Needed: 40,000 a year, two per folding table tennis table, for dry rooms.

- It ties the tops of two guide rods to the column between them, and stops the shoes that slide up the rods.
- Datum: centre of the column's top face. The column is a 30 mm square steel tube with 1.5 mm wall.
- Rods: 16 mm, vertical, at 70 mm either side of the datum. They are dropped in from above at final assembly, after painting.
- Shoes: their upper ends are rings, 16.4 mm inside and 20 mm outside, which meet the underside.
- Loads: 300 N along the row of rods, from the leaning struts under a sitter; 300 N upward at one rod if somebody heaves at the table's edge.
- Room inside the cover: 97 mm to each side along the row, and 7 mm upward.

An upward heave bends the plate like a short bracket, 55 mm from the column's face to the rod. At 6 mm thick and 36 mm wide its modulus is 216 mm³, so 300 N gives 76 MPa in S235. The pull along the row lies in the plane of the plate and matters less.

It is a flat blank from hot-rolled strip, 176 x 36 mm. One stroke of a compound die cuts outline and holes together, which keeps the rods' spacing the same on every plate. The steel welds readily to the column.

The holes are 16.5 mm. After 70 µm of powder coat they still pass a 16 mm rod, yet they are small enough for the shoe's 20 mm ring to land on solid plate. The width and length leave 9.75 mm of steel round each hole. Corners are rounded to 1.5 mm, and the blanks are tumbled before welding.

The model, in OpenSCAD:

```openscad
// Head plate. The origin is the plate's centre, 3 mm above the datum on the column's top face; X runs along the row of rods.

$fn = 96;

TUBE_HOLE = 16.5;
GUIDE_X = 70;
HEAD_T = 6;
PLATE_R = 1.5;
eps = 0.01;

difference() {
    linear_extrude(height = HEAD_T, center = true)
        offset(r = PLATE_R)
            square([176 - 2 * PLATE_R, 36 - 2 * PLATE_R], center = true);

    for (x = [-GUIDE_X, GUIDE_X])
        translate([x, 0, 0])
            cylinder(d = TUBE_HOLE, h = HEAD_T + 2 * eps, center = true);
}
```
